At each rear end of a robot's wrap-round bumper, a bracket must tie the bumper to the chassis and still let a fitter take it off. The chassis offers a vertical steel face with one M6 thread. The bumper's flat arm, 30 wide, runs straight out from that face, with its top 13 below the thread's centre. The arm has two M6 threads, 24 and 54 from the face. Screws go in from above and from the side. Besides the bumper's weight, allow for a knock of 200 N up or down at the outer screw. This sits close to a warehouse floor; 600 are needed a year.

A level arm and an upright face ask for an angle. I laser cut it from 4 mm S355, all but the chassis hole, and bend it once. That hole ends only 1.7 from the bend, which would pull it oval, so it is drilled after bending, from the chassis side. The long leg lies on the arm and reaches 66 out, 12 past the outer screw. The short leg stands against the chassis and ends 12 above its screw.

At 28 wide it keeps within the arm. A knock of 200 N at 54 mm gives 10.8 N m. An upward one bends the short leg at its hole, where 21.4 of the width is left: over 57 mm³ that makes 189 MPa, still well below the yield of 355 MPa. All three holes are 6.6 clearance holes, so small errors in the welded chassis are taken up as the screws go in. Two screws in the arm stop it from swivelling, and a single one at the chassis frees this end of the bumper.

CAD program (CadQuery, mm):

```python
"""Bumper ear. An angle between the bumper's arm and the chassis. Its origin is the middle of the chassis hole, on the chassis's face; z points out along the arm, and y up."""

import cadquery as cq

OUTER_X = 371
CARRIER_LOW = 36
CARRIER_T = 8
BUMPER_TAB_WIDE = 28
BUMPER_ARM_Z = 57
BUMPER_EAR_T, BUMPER_EAR_SCREWS = 4, (395, 425)
CLEAR = {3: 3.4, 4: 4.5, 5: 5.5, 6: 6.6, 8: 9, 10: 11, 12: 13.5, 16: 17.5}

t, low = BUMPER_EAR_T, CARRIER_LOW + CARRIER_T - BUMPER_ARM_Z
top = BUMPER_EAR_SCREWS[1] - OUTER_X + 12

ear = (
    cq.Workplane("YZ")
    .polyline([(low, top), (low, 0), (12, 0), (12, t), (low + t, t), (low + t, top)])
    .close()
    .extrude(BUMPER_TAB_WIDE / 2, both=True)
)

# the bend, with an inside radius of t
ear = ear.edges(cq.selectors.NearestToPointSelector((0, low, 0))).fillet(2 * t)
ear = ear.edges(cq.selectors.NearestToPointSelector((0, low + t, t))).fillet(t)

chassis_hole = cq.Workplane("XY").circle(CLEAR[6] / 2).extrude(t)
arm_holes = (
    cq.Workplane("XZ", origin=(0, low, 0))
    .pushPoints([(0, x - OUTER_X) for x in BUMPER_EAR_SCREWS])
    .circle(CLEAR[6] / 2)
    .extrude(-t)
)

result = ear.cut(chassis_hole).cut(arm_holes)
```
